A cable harness curls round the turret of a handling robot and must be held clear of it at two places. This bracket holds one clamp; 1,200 are needed a year.

The turret's deck is flat and level. At a radius of 150 from the turning axis it has two M8 threads, 24 apart across the radius. The deck's edge is at about 164. The clamp's middle belongs at a radius of 225, with its feet 6 above the deck, and its two M6 screws stand 75 apart along the radius. They come from above. The clamp is 32 wide.

Each bracket supports roughly half a metre of harness. Allow 100 N in any direction for jerks and for people pulling on it. The hall is dusty and sometimes wet.

The clamp's feet lie only 6 mm above the deck, so a flat strip of that thickness does the job and no bend is needed. I laser-cut it from 6 mm S235 and paint it.

The strip is 142 long and 46 wide, with 4 mm corner radii. That width takes the two 9 mm holes for the M8 screws and leaves a margin beside the 32 mm clamp.

Six millimetres also gives the clamp's M6 screws a full diameter of thread in the plate itself, so there are no loose nuts to reach from below.

Bending is worst when the harness pulls upward, at the M8 holes, 75 mm from the clamp's middle: 100 × 75 / ((46 − 18) × 6² / 6) ≈ 45 MPa. The strip is therefore far from yielding, and stiff enough to keep the harness in place.

The model, in CadQuery:

```python
"""Turret bracket. x runs outward along the radius from the strip's inner end, which lies 136 from the turning axis; z = 0 is the deck."""

import cadquery as cq

SLEEVE_D, CLAMP_EAR = 43, 16
SLEEVE_EARS = SLEEVE_D / 2 + CLAMP_EAR
BRACKET_R, BRACKET_PITCH = 150, 24
SHEET_CORNER = 4
TURRET_CLAMP_R = 225


def make_turret_bracket():
    return (
        cq.Workplane("XY")
        .box(142, 46, 6, centered=(False, True, False))
        .edges("|Z")
        .fillet(SHEET_CORNER)
        .faces(">Z")
        .workplane(origin=(0, 0, 0))
        .pushPoints([(14, s * BRACKET_PITCH / 2) for s in (1, -1)])
        .hole(9)
        .faces(">Z")
        .workplane(origin=(0, 0, 0))
        .pushPoints([(TURRET_CLAMP_R - BRACKET_R + 14 + s * SLEEVE_EARS, 0) for s in (1, -1)])
        .hole(6)
    )


result = make_turret_bracket()
```
